Floor and rear of a power cabinet that hangs under a vehicle's deck. Datum: middle of the front's lower edge; x along, y inward, z up.

The end sheets' inner faces are at x = ±1,252, the rear's outer face at y = 830; the roof lies on the rear at z = 1,017. On the floor stand six capacitor modules of 61 kg, 425 high, at x = -410 to 1,040, 290 apart, y = 410, with M10 holes 200 × 540 apart. An 18 kg charger stands at (-920, 400), holes 280 × 380. They go in from the front, under a shelf whose edge is at z = 513.

Three fans and three outlet grilles clip into 220 mm square openings at x = -560, 170 and 900, z = 300 and 860. At z = 53 the front takes M6 door latches at x = -687, 330 and 444, and a door post's screw at 367; all but the first thread into that post. Spray from the road. 30 a year.

Road spray reaches the lower rear edge first, so floor and rear are one sheet with a bend there instead of a seam. A second bend turns up the front lip. At 30 a year laser and press brake need no tooling of their own.

The floor carries 384 kg. The sheet is 3 mm DC01, stiffened by the bends at front and rear, both with a 5 mm inside radius.

The lip is 80 mm high. A capacitor lifted over it reaches 3 + 425 + 80 = 508 mm and still passes under the shelf at 513. The lip also takes the latches: one hole of 8.7 mm for a clinch nut, and three of 6.6 mm where the screws go on into the post behind.

The floor has 28 holes of 11 mm for the units' M10 screws. Six square openings in the rear take fans below and grilles above, so air enters low and leaves high. Powder coating follows welding, with the clinch nut plugged.

The part in CadQuery (millimetres):

```python
"""Drive shell."""

import cadquery as cq

SHEET_T = 3
LIP_LOW = 80
CASE_R = 5
CLINCH_D = 8.7
DOOR_LOW = 30
DOOR_H = 930
LATCH_IN = (55, 23)
BAY_X = [-410 + 290 * k for k in range(6)]
HOUSINGS = {
    # length, depth, height; mullions; doors: left, width, hand
    "Drive": dict(l=2510, d=830, h=1020, mullions=[387], doors=[(-1222, 590, 1), (-605, 990, 1), (389, 833, -1)]),
}
FAN_W = 250
DRIVE_FANS, DRIVE_FAN_Z, OUTLET_Z = (-560, 170, 900), 300, 860  # in the back: the air passes the capacitors, then rises in front of the shelf
UNITS = {
    "Capacitor module": (265, 619, 425, 200, 540, 10),
    "Battery charger": (360, 450, 200, 280, 380, 10),
}
STANDING = {  # what stands on each floor and shelf
    "Drive floor": [*(("Capacitor module", x, 410) for x in BAY_X), ("Battery charger", -920, 400)],
}
CLEAR = {6: 6.6, 10: 11}


def grid(dx, dy, x=0, y=0):
    return sorted({(x + sx * dx / 2, y + sy * dy / 2) for sx in (-1, 1) for sy in (-1, 1)})


def unit_holes(name, x=0, y=0):
    return grid(*UNITS[name][3:5], x, y)


def standing_holes(where):
    return [hole for name, x, y in STANDING[where] for hole in unit_holes(name, x, y)]


def latch_spots(doors, low, high):
    """(X, Z) of the two latches by each door's free edge."""
    return [(left + width / 2 + hand * (width / 2 - LATCH_IN[0]), z) for left, width, hand in doors for z in (low + LATCH_IN[1], low + high - LATCH_IN[1])]


MULLION_Z, LATCH_PITCH = DOOR_LOW + DOOR_H / 2, DOOR_H - 2 * LATCH_IN[1]
MULLION_SCREWS = grid(0, LATCH_PITCH, -20)
MULLION_TAPS = MULLION_SCREWS + grid(2 * LATCH_IN[0] + 4, LATCH_PITCH)  # its own screws, and the latches of two doors


def on_mullions(name, holes):
    return [(at + x, MULLION_Z + z) for at in HOUSINGS[name]["mullions"] for x, z in holes]


def clinch_spots(name):
    """The clinch nuts in a housing's lips, as (X, Z)."""
    latches = latch_spots(HOUSINGS[name]["doors"], DOOR_LOW, DOOR_H)
    return [at for at in latches if at not in on_mullions(name, MULLION_TAPS)]


def lip_holes(name, upper):
    """(X, Z) and diameter of the holes in the upper or the lower lip."""
    return [(at, d) for holes, d in ((clinch_spots(name), CLINCH_D), (on_mullions(name, MULLION_TAPS), CLEAR[6])) for at in holes if (at[1] > LIP_LOW) == upper]


name = "Drive"

h = HOUSINGS[name]
depth, top = h["d"], h["h"] - SHEET_T
bend = CASE_R + SHEET_T

# lip, floor and back, bent from one sheet
shell = (
    cq.Workplane("YZ")
    .moveTo(0, LIP_LOW)
    .lineTo(0, bend)
    .tangentArcPoint((bend, 0), relative=False)
    .lineTo(depth - bend, 0)
    .tangentArcPoint((depth, bend), relative=False)
    .lineTo(depth, top)
    .lineTo(depth - SHEET_T, top)
    .lineTo(depth - SHEET_T, bend)
    .tangentArcPoint((depth - bend, SHEET_T), relative=False)
    .lineTo(bend, SHEET_T)
    .tangentArcPoint((SHEET_T, bend), relative=False)
    .lineTo(SHEET_T, LIP_LOW)
    .close()
    .extrude(h["l"] / 2 - SHEET_T, both=True)
)

shell = shell.cut(
    cq.Workplane("XY")
    .pushPoints(standing_holes(f"{name} floor"))
    .circle(CLEAR[10] / 2)
    .extrude(2 * SHEET_T, both=True)
)

for at, d in lip_holes(name, False):
    shell = shell.cut(cq.Workplane("XZ").center(*at).circle(d / 2).extrude(2 * SHEET_T, both=True))

shell = shell.cut(
    cq.Workplane("XZ", origin=(0, depth, 0))
    .pushPoints([(x, z) for x in DRIVE_FANS for z in (DRIVE_FAN_Z, OUTLET_Z)])
    .rect(FAN_W - 30, FAN_W - 30)
    .extrude(SHEET_T)
    .edges("|Y")
    .fillet(4)
)

result = shell
```
